A 115 kg servo motor hangs from this bracket, which also carries the shaft's front bearing. Stations are mm behind the machine's mounting face.

- Machine: 250 mm square pad, 230 mm register more than 6 deep, four M12 bolts on a 265 circle on the diagonals, entered from behind.
- Bearing 60 × 110 × 22, front at 14. A retaining ring, 148 across, clamps it from behind with its flange at 39.4; three M6 screws on a 130 circle, one at the top, driven from the front.
- Shaft seal 82 × 9, front at −5.5. The shaft is 60 across, with a circlip just ahead of the bearing.
- Motor frame: joint at 70, bore 200 × 8 deep, four M10 screws on a 254 circle, 15° off the diagonals, driven from the front.
- Coil ends begin at 68, 182 across.
- Loads: 2,940 N radial at −55, 980 N axial, 263 N m; centre of mass at 217.
- Splashes and oil mist. 1,200 a year.

The weight alone bends the bracket with 115 × 9.81 × 0.217 = 245 N m, and the bearing must stay in line with the register. Grey iron is stiff, and sand casting forms flange, neck and bearing hub in one.

The flange is 25 mm thick. Just behind it the neck is about 215 mm across, which leaves 25 mm from neck to bolt centre for the 26 mm spot faces. Seven gussets a side tie the flange's edge to the neck, and round bosses carry the M10 screws. Their heads sink 10.5 mm, clear of the machine's face.

Inside, a 12 mm web carries the hub, stiffened by six ribs 7 mm thick. The hub ends at 39, 0.4 mm short of the retaining ring's flange, so the ring clamps the bearing and not the hub.

The bearing bore and the frame's spigot both open to the rear, so they are turned in one clamping. The register and the seal's seat are turned from the front.

The model, in build123d:

```python
"""Front bracket. Stations run along z from the mounting face at z = 0, and y points up."""

import math
from functools import cache
from build123d import *

IRON_STOCK = 2.5
IRON_DRAFT = 1.2
FLANGE, FLANGE_CORNERS, FLANGE_T = 250, 300, 25
PILOT_R, PILOT_IN_R, PILOT_H = 115, 110, 5
MOUNT_R, MOUNT_D = 132.5, 14.5
MOUNT_SPOT_D, MOUNT_SPOT = 26, 1.5  # DIN 974 seat for an ISO 7089 M12 washer
SEAM_R, SEAM_H = 1.5, 0.4  # the fettled seam across the flange's top
WEB_FRONT, WEB_BACK = -1, 11
SEAL_BOSS_R, SEAL_BOSS_FRONT = 49, -6
NECK_R, NECK_END = 106.5, 70
GUSSET_PITCH, GUSSETS, GUSSET_T, GUSSET_HIGH, GUSSET_LOW, GUSSET_FILLET = 16, 7, 4.4, 124, 108, 1
FRONT_SCREW_R, FRONT_SCREW_ANGLE, FRONT_BOSS_R, FRONT_SINK_D, FRONT_SINK = 127, 30, 11.5, 19, 10.5
RETAINER_SCREW_R, RETAINER_SCREW_ANGLE, RETAINER_SINK_D, RETAINER_SEAT = 65, 90, 14, 3
SPIGOT_L, SPIGOT_IN_R, SPIGOT_PLAY = 6, 94, 0.01
HUB_R, HUB_END, HUB_RIBS, RIB_T, SHAFT_HOLE_R, CORED_HOLE_R = 74, 39, 6, 7, 34, 31
SEAL = (60, 82, 9)
SEAL_AT = SEAL_BOSS_FRONT + 0.5
FRONT_BEARING, FRONT_BEARING_AT = (60, 110, 22), 14  # 6212
STATOR_SEAT_R = 100
METRIC = {3: (0.5, 3.4), 4: (0.7, 4.5), 5: (0.8, 5.5), 6: (1, 6.6), 8: (1.25, 9), 10: (1.5, 11), 12: (1.75, 13.5)}
LOW = (Align.CENTER, Align.CENTER, Align.MIN)


def polar(r, angle):
    return r * math.cos(math.radians(angle)), r * math.sin(math.radians(angle))


def ring_of(r, count, start=0):
    return [polar(r, start + 360 * k / count) for k in range(count)]


def lean(length, degrees=IRON_DRAFT):
    """What a drafted face loses over that length."""
    return length * math.tan(math.radians(degrees))


def outline(points, plane=Plane.XY):
    """A face through the points (u, v), or (u, v, radius of that corner)."""
    corners = [p[:2] for p in points]
    if sum(a[0] * b[1] - a[1] * b[0] for a, b in zip(corners, corners[1:] + corners[:1])) < 0:
        corners.reverse()
    with BuildSketch(plane) as sketch:
        Polygon(*corners, align=None)
        for u, v, radius in (p for p in points if len(p) == 3):
            fillet(sketch.vertices().sort_by_distance((u, v, 0))[0], radius)
    return sketch.sketch


def half_section(points):
    """The section (radius, z) of a turned shape."""
    return outline(points, Plane.XZ)


def clearance(d):
    return METRIC[d][1] / 2


def facing_front(z):
    """A work plane at z whose holes run toward +z."""
    return Pos(0, 0, z) * Rot(180, 0, 0)


def front_locations(points, z):
    return [Pos(x, y) * facing_front(z) for x, y in points]


FRONT_SCREWS = ring_of(FRONT_SCREW_R, 4, FRONT_SCREW_ANGLE)
MOUNT_HOLES = ring_of(MOUNT_R, 4, 45)
RETAINER_SCREWS = ring_of(RETAINER_SCREW_R, 3, RETAINER_SCREW_ANGLE)
SEAL_BACK = SEAL_AT + SEAL[2]
PILOT_SEAT_R, FRONT_SPIGOT_R = PILOT_R - 0.01, STATOR_SEAT_R - SPIGOT_PLAY
FRONT_BORE_R = FRONT_BEARING[1] / 2 - 0.01  # K7
FRONT_SPIGOT_END = NECK_END + SPIGOT_L
PILOT_CUT = [(PILOT_IN_R - 3, -PILOT_H), (PILOT_R - 0.5, -PILOT_H), (PILOT_SEAT_R, 0.5 - PILOT_H), (PILOT_SEAT_R, 0), (FLANGE_CORNERS / 2 + 2, 0)]
SEAL_CUT = [(SEAL_BOSS_R + 6, SEAL_BOSS_FRONT), (SEAL[1] / 2 + 0.8, SEAL_BOSS_FRONT), (SEAL[1] / 2, SEAL_BOSS_FRONT + 1.5), (SEAL[1] / 2, SEAL_BACK), (SHAFT_HOLE_R, SEAL_BACK)]
FRONT_BORE_CUT = [(HUB_R + 3, HUB_END), (FRONT_BORE_R + 1, HUB_END), (FRONT_BORE_R, HUB_END - 1), (FRONT_BORE_R, FRONT_BEARING_AT),
                  (50, FRONT_BEARING_AT), (50, 8), (SHAFT_HOLE_R, 8), (SHAFT_HOLE_R, SEAL_BACK)]
FRONT_JOINT_CUT = [(SPIGOT_IN_R - 2, FRONT_SPIGOT_END), (FRONT_SPIGOT_R - 1, FRONT_SPIGOT_END), (FRONT_SPIGOT_R, FRONT_SPIGOT_END - 1), (FRONT_SPIGOT_R, NECK_END),
                   (FRONT_SCREW_R + 15, NECK_END)]


def stock_beyond(cut, z):
    """The section of what lies between a turned face and the level z."""
    return half_section([*cut, (cut[-1][0], z), (cut[0][0], z)])


def flange_outline(z, loss=0):
    with BuildSketch(Plane.XY.offset(z)) as sketch:
        Rectangle(FLANGE - 2 * loss, FLANGE - 2 * loss)
        Circle(FLANGE_CORNERS / 2 - loss, mode=Mode.INTERSECT)
    return sketch.sketch


def web_outline(z, inner, outer, width, across=0):
    """The section at z of a rib along x: square at its foot, round at its tip."""
    with BuildSketch(Plane.XY.offset(z)) as sketch:
        with BuildLine():
            tip = outer - width / 2
            Polyline((tip, across + width / 2), (inner, across + width / 2), (inner, across - width / 2), (tip, across - width / 2))
            ThreePointArc((tip, across - width / 2), (outer, across), (tip, across + width / 2))
        make_face()
    return sketch.sketch


def drafted_web(low, high, inner, outer, width, across=0, outer_low=None):
    """A rib with these sizes at the level high, which grows by its draft toward the level low."""
    grow = lean(abs(high - low))
    with BuildPart() as web:
        loft([web_outline(low, inner, outer_low or outer + grow, width + 2 * grow, across), web_outline(high, inner, outer, width, across)], ruled=True)
    return web.part


@cache
def front_bracket_casting():
    stock = IRON_STOCK
    ring, joint, hub = -PILOT_H - stock, NECK_END + stock, HUB_END + stock
    gussets = [GUSSET_PITCH * (k - GUSSETS / 2) for k in range(GUSSETS)]
    with BuildPart() as casting:
        loft([flange_outline(-stock, lean(stock)), flange_outline(0), flange_outline(FLANGE_T, lean(FLANGE_T))], ruled=True)
        fillet(casting.edges().group_by(Axis.Z)[-1], 2)
        seam = [Pos(0, FLANGE / 2 - lean(z) + SEAM_H - SEAM_R, z) for z in (0, FLANGE_T - 2)]
        for place in seam:
            with BuildSketch(Plane(place)):
                Circle(SEAM_R)
        loft(ruled=True)
        # Pilot ring, neck and spigot
        revolve(half_section([(0, ring), (PILOT_R + stock, ring), (PILOT_R + stock + 0.2, 1), (NECK_R + 4, FLANGE_T - 1), (NECK_R + 4, FLANGE_T),
                              (NECK_R + lean(NECK_END - FLANGE_T), FLANGE_T, 2.5), (NECK_R, joint), (FRONT_SPIGOT_R + stock + 0.2, joint),
                              (FRONT_SPIGOT_R + stock, FRONT_SPIGOT_END + stock), (0, FRONT_SPIGOT_END + stock)]), Axis.Z)
        # Gussets and screw bosses behind the flange
        for across in gussets:
            foot = math.sqrt(STATOR_SEAT_R ** 2 - across ** 2)
            gusset = drafted_web(FLANGE_T - 2, joint, foot, GUSSET_LOW - abs(across) / GUSSET_PITCH, GUSSET_T, across, GUSSET_HIGH)
            with PolarLocations(0, 4):
                add(gusset)
        out, across = FRONT_SCREWS[0]
        boss = drafted_web(FLANGE_T - 2, joint, out - 40, out + FRONT_BOSS_R, 2 * FRONT_BOSS_R, across)
        with PolarLocations(0, 4):
            add(boss)
        along = [edge for edge in casting.edges() if abs((edge @ 1 - edge @ 0).Z) > (NECK_END - FLANGE_T) / 2]
        roots = [edge for edge in along if abs(math.hypot(edge.center().X, edge.center().Y) - NECK_R - lean(NECK_END - FLANGE_T) / 2) < 0.15]
        fillet(roots, GUSSET_FILLET)
        # The sunk face inside the pilot ring, and the seal boss
        revolve(half_section([(0, ring - 2), (PILOT_IN_R + 0.4, ring - 2), (PILOT_IN_R, WEB_FRONT, 1.5), (0, WEB_FRONT)]), Axis.Z, mode=Mode.SUBTRACT)
        revolve(half_section([(0, SEAL_BOSS_FRONT - stock), (SEAL_BOSS_R - 0.5, SEAL_BOSS_FRONT - stock), (SEAL_BOSS_R, WEB_FRONT, 5),
                              (SEAL_BOSS_R + 7, WEB_FRONT), (SEAL_BOSS_R + 7, 1), (0, 1)]), Axis.Z)
        # Room for the coil ends, round the bearing hub, and the cored bore
        revolve(half_section([(0, -10), (CORED_HOLE_R + 0.5, -10), (CORED_HOLE_R, 0), (CORED_HOLE_R + 0.4, 8 + stock), (47, 8 + stock, 2), (47.2, FRONT_BEARING_AT + stock), (51.7, FRONT_BEARING_AT + stock, 2),
                              (52.5, hub), (HUB_R, hub), (HUB_R + 1, WEB_BACK, 5), (SPIGOT_IN_R - 2, WEB_BACK, 5), (SPIGOT_IN_R, FRONT_SPIGOT_END + stock + 1),
                              (0, FRONT_SPIGOT_END + stock + 1)]), Axis.Z, mode=Mode.SUBTRACT)
        rib = drafted_web(WEB_BACK - 1, HUB_END - 10, HUB_R - 3, SPIGOT_IN_R + 6, RIB_T)
        with PolarLocations(0, HUB_RIBS, RETAINER_SCREW_ANGLE):
            add(rib)
    return casting.part


with BuildPart() as bracket:
    add(front_bracket_casting())
    revolve(stock_beyond(PILOT_CUT, -12), Axis.Z, mode=Mode.SUBTRACT)
    revolve(stock_beyond([*SEAL_CUT, (0, SEAL_BACK)], -12), Axis.Z, mode=Mode.SUBTRACT)
    revolve(stock_beyond([*FRONT_BORE_CUT, (0, SEAL_BACK)], HUB_END + 5), Axis.Z, mode=Mode.SUBTRACT)
    revolve(stock_beyond(FRONT_JOINT_CUT, FRONT_SPIGOT_END + 5), Axis.Z, mode=Mode.SUBTRACT)
    with Locations(*front_locations(MOUNT_HOLES, 0)):
        Hole(MOUNT_D / 2, FLANGE_T + 1)
    with Locations(*[(x, y, FLANGE_T - MOUNT_SPOT) for x, y in MOUNT_HOLES]):
        Cylinder(MOUNT_SPOT_D / 2, 2 * MOUNT_SPOT, align=LOW, mode=Mode.SUBTRACT)
    with Locations(*front_locations(FRONT_SCREWS, 0)):
        CounterBoreHole(clearance(10), FRONT_SINK_D / 2, FRONT_SINK, NECK_END + 1)
    with Locations(*front_locations(RETAINER_SCREWS, WEB_FRONT)):
        CounterBoreHole(clearance(6), RETAINER_SINK_D / 2, RETAINER_SEAT - WEB_FRONT, HUB_END + 2)

result = bracket.part
```
